I need the cross piece that stops the battery when our small radio-controlled aircraft noses in. Measure y aft from the nose and z up from the keels' soles.

It stands between two plywood side plates, 3 mm thick with inner faces 44 mm apart. Each plate has a slot right through it for a tab, 7.3 mm high and 3.3 mm wide, centred on y = 24.5 and z = 32. Its rear face is at y = 26, where the battery tray butts against it from z = 22.5 to 24.5. A pad 40 mm wide bears on that face from z = 24.5 to 41 and brings 23 N forward in a 20 g stop. The hatch's ledge rests on top at z = 41. Below, the belly's inner skin comes up to z = 22.2. Keep aft of y = 20, where the nose fittings end. It may get damp. We build 20 a year.

The job is a short beam between two plates, loaded by the battery. I rout it from 3 mm plywood, which glues well to the plates.

With 23 N spread over 40 mm of a 44 mm span, the bending moment is about 138 N mm. A plate 18 mm high and 3 mm thick has a section modulus of 27 mm³, so it sees 5 MPa. It stays solid, to back the whole pad.

The plate runs from z = 23 to 41, which clears the belly skin by 0.8 mm and meets the hatch ledge. A 7 mm tab on each side goes 2.7 mm into the 3 mm side plate, so it cannot stand proud outside. The corners beside the tabs are relieved for a 2 mm cutter, and so the shoulders seat flat.

The model, in CadQuery:

```python
"""Front former, drawn flat: x runs across from the middle, y up from the lower edge (z = 23 in the aircraft),
and z forward from the front face (y = 23 in the aircraft), so the rear face is at z = -3."""

import cadquery as cq

TAB_PLAY = 0.3
ROOT_X = 25
PLY = 3
BAY = ROOT_X - PLY  # half the width between the plates
CUTTER_D = 2
HATCH_REAR = 190
FORMERS = {"front": (23, 23, 41), "middle": (HATCH_REAR, 23.5, 38.3), "rear": (224, 25.5, 38)}  # y of the front face, bottom, top
SHORT_TAB = 7


def tabbed(height, tabs, tab, reach):
    """A plate as wide as the bay, from y = 0 up, with tabs at these heights on both edges."""
    corners = [
        (x, y + dy)
        for y in tabs
        for x in (-(BAY - 0.1 * CUTTER_D), BAY - 0.1 * CUTTER_D)
        for dy in (-(tab + 1.1 * CUTTER_D) / 2, (tab + 1.1 * CUTTER_D) / 2)
    ]
    plate = cq.Workplane("XY").center(0, height / 2).rect(2 * BAY, height).extrude(-PLY)
    holes = cq.Workplane("XY").pushPoints(corners).circle(0.55 * CUTTER_D).extrude(-PLY)
    mouths = cq.Workplane("XY").pushPoints(corners).rect(0.2 * CUTTER_D, 1.1 * CUTTER_D).extrude(-PLY)
    tongues = (
        cq.Workplane("XY")
        .pushPoints([(0, y) for y in tabs])
        .rect(2 * (BAY + reach - TAB_PLAY), tab)
        .extrude(-PLY)
    )
    return plate.cut(holes).cut(mouths).union(tongues)


name = "front"

_, low, high = FORMERS[name]
result = tabbed(high - low, [(high - low) / 2], SHORT_TAB, PLY)
```
